- Job: bed of a bench drill grinder, carrying the turning motor riser and the infeed table. 300 a year.
- Datum: riser axis at the underside; x runs toward the feed knob, z up.
- Tray below: four M8 screws at x 66 and 236, y ±47, entering 14 mm.
- Riser: 128 mm round foot at z 38, spigot 39.95 x 5; M12 clamp bolt at radius 46, 82.5° from x, reaching 17.5 mm down.
- Table: sits at z 72, 168 long, centre moving from x 154 to 199. Its 60° dovetail rails hang 11.5 mm, y -45.95 to 40.95 at the top. A gib behind them, 4.5 mm across y, is pressed at x 110, 170 and 230, z 66.
- Feed screw: axis y 0, z 39; 11.95 journal; 24 mm thrust washers at x 288 and 316. Its nut, 38 wide, sweeps x 180 to 253 down to z 26.
- Plates, on eight 2 x 5 drive rivets: nameplate 98 x 48 on the front (-y) at x 196, z 32; riser scale 32 x 12 on the rear at x 12, z 29; index 10 x 26 for the knob's dial, on top at x 311.
- Load: 100 N along the screw. Dry abrasive grit.

The bed must hold a slide, a turning seat and a screw bearing in line, and damp vibration. I make it one grey-iron sand casting with 1.5° draft, then mill the working faces and paint the rest.

The dovetail way is 92 mm wide at the top and 12 mm deep, which leaves room for the gib and 0.5 mm under the rails. About 11 mm of iron stands outside its rear undercut to carry the three M5 gib screws. At the knob end the way opens into a pocket 110 mm wide, so both the cutter and the table's rails can run out.

Between the ways a 74 mm hollow with an 8 mm floor clears the nut. The end wall is 28 mm thick at the journal, and its inner face is milled for the thrust washer.

The riser's seat is hollowed from below to 14 mm thick, or 8 mm under the spigot's recess. A solid boss remains round the M12 thread, which is 21 mm deep.

CAD program (FreeCAD, mm):

```python
"""Bed."""

from math import cos, radians, sin, sqrt, tan

import FreeCAD as App
import Part
from FreeCAD import Vector

PITCH = {3: 0.5, 4: 0.7, 5: 0.8, 6: 1, 8: 1.25, 10: 1.5, 12: 1.75, 14: 2}
TAP_DRILL = {3: 2.5, 4: 3.3, 5: 4.2, 6: 5, 8: 6.8, 10: 8.5, 12: 10.2, 14: 12}
DRAFT = 1.5
BED_L, BED_W, BED_H = 314, 131, 72
STEP_X, STEP_Z, SEAT_Z, SEAT_D, SPIGOT_D, SPIGOT_H = 83, 35, 38, 128, 40, 5
BED_SCREWS = [(x, y) for x in (66, 236) for y in (-47, 47)]
BED_TAP = 17
SEAT_HOLLOW = [(0, 0), (52, 0), (51, 21), (48, 24), (0, 24)]
HOLLOW_X, HOLLOW_W, POCKET_X, POCKET_W, WALL_X, FLOOR_Z = 93, 74, 256, 110, 299, 8
BOSS_IN, BOSS_OUT, BOSS_CUT_Z, FEED_Z, JOURNAL_D = 288, 316, 24, 39, 12
WAY_W, WAY_DEPTH, WAY_ANGLE, WAY_END = 92, 12, 60, 270  # dovetail
GIB_X = 170
GIB_SCREWS = (-60, 0, 60)
GIB_SCREW_Z = 66
GIB_NUT_Y = 63
RIVET_D = 2
RIVET_L = 5
NAMEPLATE = (98, 48)
DIAL_INDEX = (10, 26)
RISER_SCALE = (32, 12)
RISER_BOLT = (46, 82.5)
RISER_TAP = 21

X, Y, Z = Vector(1, 0, 0), Vector(0, 1, 0), Vector(0, 0, 1)


def polar(r, angle):
    return r * cos(radians(angle)), r * sin(radians(angle))


def polygon(points):
    return Part.Face(Part.makePolygon(points + [points[0]]))


def turned(profile):
    """A body of revolution about z from (radius, z) points."""
    return polygon([Vector(r, 0, z) for r, z in profile]).revolve(Vector(), Z, 360)


def drilled(d, depth):
    """A drilled hole from z = 0 down, with the drill's point."""
    top = 1  # clear of the face
    return turned([(0, top), (0, -depth - 0.3 * d), (d / 2, -depth), (d / 2, top)])


def tapped(d, depth, drill=None):
    """A thread from z = 0 down, in a hole drilled three pitches deeper."""
    r, drill = TAP_DRILL[d] / 2, drill or depth + 3 * PITCH[d]
    return turned([(0, 0), (0, -drill - 0.6 * r), (r, -drill), (r, -depth), (d / 2, -depth), (d / 2, 0)])


def corners(size):
    return [(sx * (size[0] / 2 - 4), sy * (size[1] / 2 - 4)) for sx in (-1, 1) for sy in (-1, 1)]


def bed_outline(z):
    """The drafted outline at height z."""
    inset = z * tan(radians(DRAFT))
    r, end, c = BED_W / 2 - inset, BED_L - inset, 3 - inset
    m = c * (1 - sqrt(0.5))
    return Part.Wire(
        [
            Part.LineSegment(Vector(0, -r, z), Vector(end - c, -r, z)).toShape(),
            Part.Arc(Vector(end - c, -r, z), Vector(end - m, m - r, z), Vector(end, c - r, z)).toShape(),
            Part.LineSegment(Vector(end, c - r, z), Vector(end, r - c, z)).toShape(),
            Part.Arc(Vector(end, r - c, z), Vector(end - m, r - m, z), Vector(end - c, r, z)).toShape(),
            Part.LineSegment(Vector(end - c, r, z), Vector(0, r, z)).toShape(),
            Part.Arc(Vector(0, r, z), Vector(-r, 0, z), Vector(0, -r, z)).toShape(),
        ]
    )


SIDE = App.Placement(Vector(0, -BED_W / 2, 0), App.Rotation(X, 90 - DRAFT))
NAMEPLATE_AT = SIDE * App.Placement(Vector(196, 32, 0), App.Rotation())
DIAL_INDEX_AT = App.Placement(Vector(BOSS_OUT - DIAL_INDEX[0] / 2, 0, BED_H), App.Rotation())
DIAL_INDEX_RIVETS = [(-1, -9), (-1, 9)]
RISER_SCALE_X, RISER_SCALE_RIVETS = 12, [(-12, -3), (12, -3)]
RISER_SCALE_AT = (
    App.Placement(Vector(), App.Rotation(Z, 180))
    * SIDE
    * App.Placement(Vector(-RISER_SCALE_X, STEP_Z - RISER_SCALE[1] / 2, 0), App.Rotation())
)
BED_RIVETS_AT = [
    place * App.Placement(Vector(x, y, 0), App.Rotation())
    for place, holes in (
        (NAMEPLATE_AT, corners(NAMEPLATE)),
        (DIAL_INDEX_AT, DIAL_INDEX_RIVETS),
        (RISER_SCALE_AT, RISER_SCALE_RIVETS),
    )
    for x, y in holes
]


def rounded(points, z):
    """A closed wire at height z from right-angled corners (x, y, radius)."""
    tips = [Vector(x, y, z) for x, y, _ in points]
    arcs = []
    for i, tip in enumerate(tips):
        r = points[i][2]
        a = (tips[i - 1] - tip).normalize() * r
        b = (tips[(i + 1) % len(tips)] - tip).normalize() * r
        arcs.append((tip + a, tip + (a + b) * (1 - sqrt(0.5)), tip + b))
    edges = []
    for i, arc in enumerate(arcs):
        edges.append(Part.LineSegment(arcs[i - 1][2], arc[0]).toShape())
        edges.append(Part.Arc(*arc).toShape())
    return Part.Wire(edges)


def hollow_section(z):
    t = (BED_H - z) * tan(radians(2))
    half = [
        (BOSS_IN - 2 - t, 20 + t, 6 + t),
        (WALL_X - t, 20 + t, 6 - t),
        (WALL_X - t, POCKET_W / 2 - t, 6 - t),
        (POCKET_X + t, POCKET_W / 2 - t, 6 - t),
        (POCKET_X + t, HOLLOW_W / 2 - t, 6 + t),
        (HOLLOW_X + t, HOLLOW_W / 2 - t, 6 - t),
    ]
    return rounded(half + [(x, -y, r) for x, y, r in reversed(half)], z)


def bed_hollow():
    """The hollow between the walls, drafted down to its rounded floor."""
    hollow = Part.makeLoft([hollow_section(BED_H), hollow_section(FLOOR_Z)], True, True)
    floor = min(hollow.Faces, key=lambda f: f.CenterOfMass.z)
    return hollow.makeFillet(3, floor.Edges)


def radius_arc(start, end, radius):
    """An arc in a plane across x that bulges to the left of its chord."""
    chord = end - start
    sag = radius - sqrt(radius**2 - chord.Length**2 / 4)
    middle = (start + end) * 0.5 + Vector(0, -chord.z, chord.y).normalize() * sag
    return Part.Arc(start, middle, end).toShape()


def bed_casting():
    """The casting's shape, without the stock for milling except on the end wall's inner face."""
    profile = [(-70, STEP_Z), (STEP_X, STEP_Z), (STEP_X + 1.1, STEP_Z + 42), (-70, STEP_Z + 42)]
    step = polygon([Vector(x, -BED_W, z) for x, z in profile]).extrude(Vector(0, 2 * BED_W, 0))
    inner = [e for e in step.Edges if (e.CenterOfMass - Vector(STEP_X, 0, STEP_Z)).Length < 1e-4]
    step = step.makeFillet(3, inner)
    seat = Part.makeCone(SEAT_D / 2 + 0.1, SEAT_D / 2, SEAT_Z - STEP_Z, Vector(0, 0, STEP_Z))

    # the pad behind the dial
    points = [(36, 50), (38, 0), (-38, 0), (-36, 50), (-16, BED_H), (16, BED_H)]
    p = [Vector(BOSS_OUT - 10, y, z) for y, z in points]
    pad = Part.Face(
        Part.Wire(
            [
                Part.LineSegment(p[0], p[1]).toShape(),
                Part.LineSegment(p[1], p[2]).toShape(),
                Part.LineSegment(p[2], p[3]).toShape(),
                radius_arc(p[3], p[4], 30),
                Part.LineSegment(p[4], p[5]).toShape(),
                radius_arc(p[5], p[0], 30),
            ]
        )
    ).extrude(Vector(10, 0, 0))

    body = Part.makeLoft([bed_outline(0), bed_outline(BED_H)], True, True)
    return body.cut(step).fuse(seat).fuse(pad).removeSplitter().cut(bed_hollow())


def seat_hollow():
    post = Part.makeCone(14, 15, SEAT_Z, Vector(*polar(*RISER_BOLT), 0))
    return turned(SEAT_HOLLOW).cut(post)


def way_section(front, back, depth):
    """A dovetail across y that hangs from z = 0."""
    under = depth / tan(radians(WAY_ANGLE))
    return [(front, 0), (front - under, -depth), (back + under, -depth), (back, 0)]


way = polygon(
    [Vector(STEP_X, y, BED_H + z) for y, z in way_section(-WAY_W / 2, WAY_W / 2, WAY_DEPTH)]
).extrude(Vector(WAY_END - STEP_X, 0, 0))
boss_cut = Part.makeBox(8, 52, BED_H - BOSS_CUT_Z, Vector(BOSS_IN - 8, -26, BOSS_CUT_Z))
journal = Part.makeCylinder(JOURNAL_D / 2, BOSS_OUT - BOSS_IN + 1, Vector(BOSS_OUT, 0, FEED_Z), -X)
spigot = Part.makeCylinder(SPIGOT_D / 2, SPIGOT_H + 1, Vector(0, 0, SEAT_Z), -Z)
riser_tap = tapped(12, RISER_TAP)
riser_tap.translate(Vector(*polar(*RISER_BOLT), SEAT_Z))

bed = bed_casting()
for tool in (seat_hollow(), way, boss_cut, journal, spigot, riser_tap):
    bed = bed.cut(tool)
for x, y in BED_SCREWS:
    tap = tapped(8, BED_TAP, STEP_Z + 1 if x < STEP_X else None)
    tap.Placement = App.Placement(Vector(x, y, 0), App.Rotation(X, 180))
    bed = bed.cut(tap)
for x in GIB_SCREWS:
    start = Vector(GIB_X + x, GIB_NUT_Y + 2, GIB_SCREW_Z)
    bed = bed.cut(Part.makeCylinder(5 / 2, 20, start, -Y).fuse(Part.makeCylinder(10 / 2, 2, start, -Y)))
for place in BED_RIVETS_AT:
    rivet = drilled(RIVET_D, RIVET_L)
    rivet.Placement = place
    bed = bed.cut(rivet)

result = bed.removeSplitter()
Part.show(result)
```
